- Connects a spring-disc coupling to the hollow shaft that drives a robot arm. The shaft comes down from above, and must be gripped at whatever height leaves the discs flat.
- Heights are from the top of the coupling's upper washers.
- Coupling: M5 screws from below on a 68 mm circle, at 90°, 210° and 330°. Between them, at 30°, 150° and 270°, stand other M5 heads, 8.5 mm wide and 5 mm high, which are tightened from above before the shaft arrives.
- Shaft: 47.97 mm across, from 4.4 to 22.9 mm up. A flat, 0.4 mm deep, faces 225° and ends at 20.4 mm; it must bring the shaft back to the same angle.
- A 70 mm nut on the shaft begins at 24.4 mm.
- A motor stands 50 mm from the axis.
- Peak torque 50 N m, both ways, without play.
- Room air; 150 a year.

A plain slit clamp would pull its own foot out of round and bend the disc screwed to it. So the clamp and the foot are parted.

- **Two slits, 1.5 mm wide.** An upright one makes two jaws. A level one, across half the hub, frees them from the base. The lowest 8 mm stay a closed ring, so the disc's seat keeps its shape.
- **Jaws 12.5 mm high on a 48 mm bore.** One M5 screw draws them together. At the peak they must hold 50/0.024 = 2.1 kN by friction. The plain bore lets the shaft settle in height first.
- **M5 set screw in the solid half.** It bears on the shaft's flat and restores the angle.
- **82 mm across, 22 mm high.** This gives the coupling's screws their circle, and stays 2.4 mm under the nut.
- **Three 11 mm holes right through.** They clear the coupling's other screw heads and let a key reach them.

Turned and parted from 6061 tube, drilled and slit on the mill, anodised.

CAD program (OpenSCAD, mm):

```openscad
// Shaft hub. Stands on the coupling's upper disc, and clamps the outer shaft at the height at which the discs lie flat.

$fn = 96;

PITCH_M5 = 0.8;
CLEAR_M5 = 5.5;
EDGE = 0.4;
OUTER_COUPLING_PCD = 68;
COUPLING_RING_W = 14;
HEAD_ROOM = 11;
TO_RING_ABOVE = 60;
TO_SHAFT = 0;
SHAFT_HUB_TURN = 30;
SHAFT_HUB_D = OUTER_COUPLING_PCD + COUPLING_RING_W;
SHAFT_HUB_H = 22;
SHAFT_HUB_BORE = 48;
BORE_TOP_EDGE = 1;
HUB_CUT_Z = 9.5;
HUB_SCREW_Y = 31;
HUB_SCREW_Z = 16;
HUB_SET_ANGLE = 225;
SLIT = 1.5;
CLAMP_SEAT = 7;
CLAMP_RECESS = 10;
eps = 0.01;

function polar(r, angle) = [r * cos(angle), r * sin(angle)];

module trio(pcd, start) {
    for (k = [0:2])
        translate(polar(pcd / 2, start + 120 * k)) children();
}

// A place on an upright face that looks along that angle about z; its y is up.
module facing(angle, point) {
    translate(point) rotate([90, 0, angle + 90]) children();
}

module radial(angle, r, z) {
    p = polar(r, angle);
    facing(angle, [p[0], p[1], z]) children();
}

module drill(d, depth) {
    translate([0, 0, -depth]) cylinder(d = d, h = depth + eps);
}

// A blind thread, and its core hole two pitches deeper.
module tap(m, pitch, depth) {
    drill(m, depth);
    drill(m - pitch, depth + 2 * pitch);
}

// For an M5 screw across a slit, from the face under its head; the head's recess is open to that side of x.
module clamp_screw_hole(reach, outward) {
    linear_extrude(reach) {
        circle(d = CLAMP_RECESS);
        translate([outward * CLAMP_RECESS / 2, 0]) square(CLAMP_RECESS, center = true);
    }
    drill(CLEAR_M5, CLAMP_SEAT);
    drill(5, CLAMP_SEAT + reach);
}

module ring() {
    inner = SHAFT_HUB_BORE / 2;
    outer = SHAFT_HUB_D / 2;
    rotate_extrude($fn = 240)
        polygon([
            [inner + EDGE, 0],
            [outer - EDGE, 0],
            [outer, EDGE],
            [outer, SHAFT_HUB_H - EDGE],
            [outer - EDGE, SHAFT_HUB_H],
            [inner + BORE_TOP_EDGE, SHAFT_HUB_H],
            [inner, SHAFT_HUB_H - BORE_TOP_EDGE],
            [inner, EDGE]
        ]);
}

difference() {
    ring();

    // two jaws
    translate([-SHAFT_HUB_D / 2 - 1, 0, HUB_CUT_Z - SLIT])
        cube([SHAFT_HUB_D + 2, SHAFT_HUB_D, SLIT]);
    translate([-SLIT / 2, 0, HUB_CUT_Z - eps])
        cube([SLIT, SHAFT_HUB_D, SHAFT_HUB_H]);

    facing(180, [-CLAMP_SEAT, HUB_SCREW_Y, HUB_SCREW_Z])
        clamp_screw_hole(SHAFT_HUB_D / 2, -1);

    radial(HUB_SET_ANGLE, SHAFT_HUB_D / 2, HUB_SCREW_Z)
        drill(5, SHAFT_HUB_D / 2);

    trio(OUTER_COUPLING_PCD, TO_SHAFT - SHAFT_HUB_TURN)
        rotate([180, 0, 0]) tap(5, PITCH_M5, HUB_CUT_Z);

    trio(OUTER_COUPLING_PCD, TO_RING_ABOVE - SHAFT_HUB_TURN)
        translate([0, 0, -eps]) cylinder(d = HEAD_ROOM, h = SHAFT_HUB_H + 2 * eps);
}
```
